Each air conditioner has two steel side walls with cabinet air inside and outside air, up to 55 °C, on the outer face. The upper part of that face needs insulation: one piece per wall, 6,000 a year, preferably the same piece left and right.

Positions are y back from the unit's front and z up from its underside. The wall's upper part starts at y = 50 and runs from z = 145 to 376. Rivet heads, 5.6 across and 1.9 high, stand on it at y = 58.5, z = 175, 260 and 345, and at y = 65, z = 367.5.

A steel cover slides past from front to rear, 6.5 away from the wall, and must not rub. From y = 94 backwards the space belongs to the rear panel's flange. At the front corner a 4 mm foam lining on the neighbouring partition ends flush with the wall's outer face; its cut edge, y = 46 to 50, should be covered too.

A plain rectangle does this job: 46 x 228, die cut from 4 mm self-adhesive closed-cell EPDM foam. With no holes or notches it fits either wall.

The cover sets the thickness. Over a rivet head the foam stands at most 4 + 1.9 = 5.9 from the wall, inside the 6.5 that is free, so the heads need no holes. Foam 5 thick could stand 6.9 there and rub when the cover slides on.

The piece starts at y = 46, 4 in front of the wall, and so covers the edge of the partition's lining. If it started at the wall's edge, that lining's cut edge would stay open to the outside air. It ends at y = 92, 2 before the rear panel's flange. In height it runs from z = 146 to 374, within the wall. The corners are rounded to 1 mm.

CAD program (build123d, mm):

```python
"""Wall lining, drawn flat: x runs back from the unit's front, y up from its underside, and z is the foam's thickness."""

from build123d import *

STEP = 146
ROOF = 376
UPPER_Y = 50
LOWER_Y = 80
LINING = 4


def corners(x0, x1, y0, y1):
    return [(x0, y0), (x1, y0), (x1, y1), (x0, y1)]


outline = corners(UPPER_Y - LINING, LOWER_Y + 12, STEP, ROOF - 2)
t = LINING
windows = ()
holes = ()

with BuildPart() as pad:
    with BuildSketch():
        Polygon(*outline, align=None)
        for x, y, *size in windows:
            with Locations((x, y)):
                Rectangle(*size, mode=Mode.SUBTRACT)
        fillet(vertices(), 1)
        for x, y, d in holes:
            with Locations((x, y)):
                Circle(d / 2, mode=Mode.SUBTRACT)
    extrude(amount=t)

result = pad.part
```
